The magnets of a servo motor's rotor sit on a core, 26 mm long, built up from these sheets on a straight-knurled shaft seat of 20.05 mm with a keyway 5 wide and 1.2 deep. Two rings of six magnets, each 53 degrees wide, 3 thick and with a 16 mm inner radius, are glued on end to end; the rings must stand 10 degrees apart, evenly about the keyway, and every magnet has to find its place without a fixture. The core carries 2.1 N m at peak and turns at 6,200 rpm in a field that stays steady relative to it, and 39,000 sheets are used a year.

The field in the core hardly changes, so thin electrical steel would bring little. Plain DC01 sheet, 1 mm thick, is cheap and needs 26 pieces a core. A compound die cuts bore and rim in one stroke, so they run true to each other.

The outside is 32, for the magnets' 16 radius. Six ribs on it, 1.8 wide and 1.2 high, fill the 7 degree gaps between magnets and space them. A tab in the bore, 4.9 wide and 1 high, enters the keyway and clocks each sheet.

The middle between two ribs stands 5 degrees off the tab. Thirteen sheets go on face up and thirteen face down, which puts the two halves 5 degrees to either side, 10 in all. One die thus makes both halves.

The bore is 20.0 against a knurled seat of 20.05, a press fit that carries the torque; the tab only has to locate.

CAD program (build123d, mm):

```python
"""Rotor lamination. The middle between two of its ribs stands half the skew off the tab: the rear half of the core is stacked face down, which gives the whole skew."""

from build123d import *

SLOTS, POLES = 18, 6
SLOT_ANGLE = 360 / SLOTS
CORE_D = 32
CORE_BORE = 20
CORE_SHEET_T = 1
TAB_W = 4.9
TAB_H = 1
RIB_W, RIB_H, RIB_R = 1.8, 1.2, 0.5  # ribs on its rim space the magnets
MAGNET_SKEW = SLOT_ANGLE / 2  # two rings, half a slot pitch apart, cancel the cogging

with BuildPart() as part:
    with BuildSketch():
        Circle(CORE_D / 2)
        with PolarLocations(CORE_D / 2, POLES, MAGNET_SKEW / 2):
            RectangleRounded(2 * RIB_H, RIB_W, RIB_R)
        Circle(CORE_BORE / 2, mode=Mode.SUBTRACT)
        with Locations((0, CORE_BORE / 2)):
            RectangleRounded(TAB_W, 2 * TAB_H, RIB_R)
    extrude(amount=CORE_SHEET_T)

result = part.part
```
